In an electric muffle furnace the hot chamber stands over a cool base full of electrics. This part roofs the base and carries the chamber. In mm: x from centre, y back from the cabinet's front, z from the surface under the chamber.

- Load: chamber about 20 kg, ware 5 kg
- Chamber's feet: x ±168 to ±187, screws at x ±177.5, y 87.5 and 347.5
- Front frame's back at y 1.5: screws at x ±120, z 9, and x ±197, z 32; its side flanges reach back to y 28, inside at x ±207; its opening starts at z 42
- Base's rear wall: outside at y 477, top at z -4, screws at x ±165, z -18
- Side covers inside x ±208.5; their rear rims reach in to x ±186
- Lining boards draw out rearwards, underside at z 20
- Fan air rises beside, below and behind the casing (x ±167, y 25 to 410)
- Seven bundles of leads pass: y 435, x -135, -89, 0, 50, 89; y 43, x ±187
- 400 a year

The deck has to carry 25 kg across the base, let air and leads up, and leave the way to the rear open. I make it from 1.5 mm DC01, laser-cut, bent and powder coated.

Flanges 40 mm high stand up at the front and both sides. The side flanges work as beams from front frame to rear wall. Even with half the load at mid-length, the moment is 125 N x 477 / 4 = 14.9 N m. One flange alone has 1.5 x 40² / 6 = 400 mm³, so it sees 37 MPa.

The rear flange points down, outside the base's wall. A 40 mm flange pointing up would block the boards, which pass 20 mm above the deck. It is 370 mm wide, to fit between the covers' rims.

Air passes through 31 slots of 40 x 5 mm: 14 beside the chamber's feet, 12 under its floor and five behind it. Each bundle of leads has its own 16 mm hole for a grommet.

The part in build123d (millimetres):

```python
"""Deck. Here z counts from the bench: the brief's z 0 is at z 170."""

from build123d import *

LEFT, RIGHT, FRONT, BACK, DOWN, UP = (-1, 0, 0), (1, 0, 0), (0, -1, 0), (0, 1, 0), (0, 0, -1), (0, 0, 1)
ON, UNDER = (Align.CENTER, Align.CENTER, Align.MIN), (Align.CENTER, Align.CENTER, Align.MAX)
CUT, BOTH = Mode.SUBTRACT, (-1, 1)


def at(x, y, z, way):
    return Location(Plane((x, y, z), z_dir=way))


T, R = 1.5, 1.5  # thickness, inner bend radius
BEND, SEAM = T + R, 0.2
CLEAR, PILOT = 4, 2.8  # holes for tapping screws of 3.5
HALF = 210
DEPTH = 480
INNER = 205  # half width of base and deck
RIM = 24
DECK_RIM = 40
DECK = 170
WALL_Y = DEPTH - 2 * T
SEAM_X = 197  # line of the cabinet's screws
VENT_W, VENT_L = 5, 40
MOUTH = 75
FRAME_Y = 22
END_Y = 320
LINING_X = 165
LINING_PLAY = 0.5
CASE_X = LINING_X + LINING_PLAY
HEATER_T = 25
HEARTH_T = 40
REAR_T = 50
HOT_X = MOUTH + HEATER_T
HOT_Y = END_Y + HEARTH_T
CASE_Y = HOT_Y + REAR_T
COIL_X = HOT_X - 11
PROBE_AT = (50, 57)
CUTOUT_AT = (0, -20)
CASE_EARTH = at(-135, CASE_Y, 250, BACK)
GROMMET = 16  # each lead of the chamber rises straight to its terminal through a grommet of its own; the last two serve the switches
GROMMETS = [Pos(x, 435, DECK) for x in (CASE_EARTH.position.X, -COIL_X, CUTOUT_AT[0], PROBE_AT[0], COIL_X)] + [Pos(s * 187, 43, DECK) for s in BOTH]
DECK_SCREWS = [at(s * x, y, z, way) for x, y, z, way in ((SEAM_X, 0, 202, FRONT), (120, 0, 179, FRONT), (165, DEPTH - T, 152, BACK)) for s in BOTH]
CASE_MID = (FRAME_Y + BEND + CASE_Y) / 2
CASING_SCREWS = [at(s * (CASE_X + 12), CASE_MID + t * 130, DECK + T, UP) for s in BOTH for t in BOTH]


def block(a, b, mode=Mode.ADD):
    """A box between two corners."""
    with Locations((Vector(a) + Vector(b)) / 2):
        Box(*(abs(p - q) for p, q in zip(a, b)), mode=mode)


def holes(places, d, depth=12):
    with Locations(*places):
        Cylinder(d / 2, depth, align=UNDER, mode=CUT)


def flange(edge, width, flat, angle=90, ears=(0, 0)):
    """Bends a flange up from `edge` (on the outer face: x along it, y outward) and returns its far edge."""
    axis = edge * Pos(Z=BEND)
    revolve(Face.make_rect(width, T, Plane(edge * Pos(Z=T / 2) * Rot(X=90))), axis.x_axis, angle)
    root = axis * Rot(X=angle) * Pos(Z=-BEND)
    with Locations(root * Pos((ears[1] - ears[0]) / 2, flat / 2)):
        Box(width + sum(ears), flat, T, align=ON)
    return root * Pos(Y=flat)


def pan(a, b, inward, legs):
    """A sheet whose outer face lies between two corners, with flanges {edge: height}; later ones cover the ends of earlier ones."""
    inward, middle, size = Vector(inward), (Vector(a) + Vector(b)) / 2, Vector(b) - Vector(a)
    for way in legs:
        middle, size = middle - Vector(way) * BEND / 2, size - Vector([abs(v) for v in way]) * BEND
    block(middle - size / 2, middle + size / 2 + inward * T)
    ends = {}
    for way, height in legs.items():
        along = Vector(way).cross(inward)
        ears = [BEND if side in ends else R - SEAM if side in legs else 0 for side in (tuple(-along), tuple(along))]
        edge = Location(Plane(middle + Vector(way) * abs(size.dot(Vector(way))) / 2, along, inward))
        ends[way] = flange(edge, abs(size.dot(along)), height - BEND, ears=ears)
    return ends


with BuildPart() as deck:
    pan((-INNER, T, DECK - T), (INNER, WALL_Y - T, DECK - T), UP, dict.fromkeys((LEFT, RIGHT, FRONT), DECK_RIM))
    flange(Location(Plane((0, WALL_Y - T, DECK), LEFT, DOWN)), 2 * (HALF - RIM - 1), RIM)
    with BuildSketch(Plane.XY.offset(DECK)):  # air to the gap round the casing, and to the terminals
        with Locations((0, DEPTH / 2)):
            with GridLocations(2 * 193, 50, 2, 7):
                SlotOverall(VENT_L, VENT_W, rotation=90)
            with GridLocations(50, 150, 6, 2):
                SlotOverall(VENT_L, VENT_W, rotation=90)
        with Locations((0, 458)), GridLocations(55, 0, 5, 1):
            SlotOverall(VENT_L, VENT_W)
    extrude(amount=-T, mode=CUT)
    holes(DECK_SCREWS + CASING_SCREWS, PILOT)
    holes(DECK_SCREWS[-2:], CLEAR)
    holes(GROMMETS, GROMMET)

result = deck.part
```
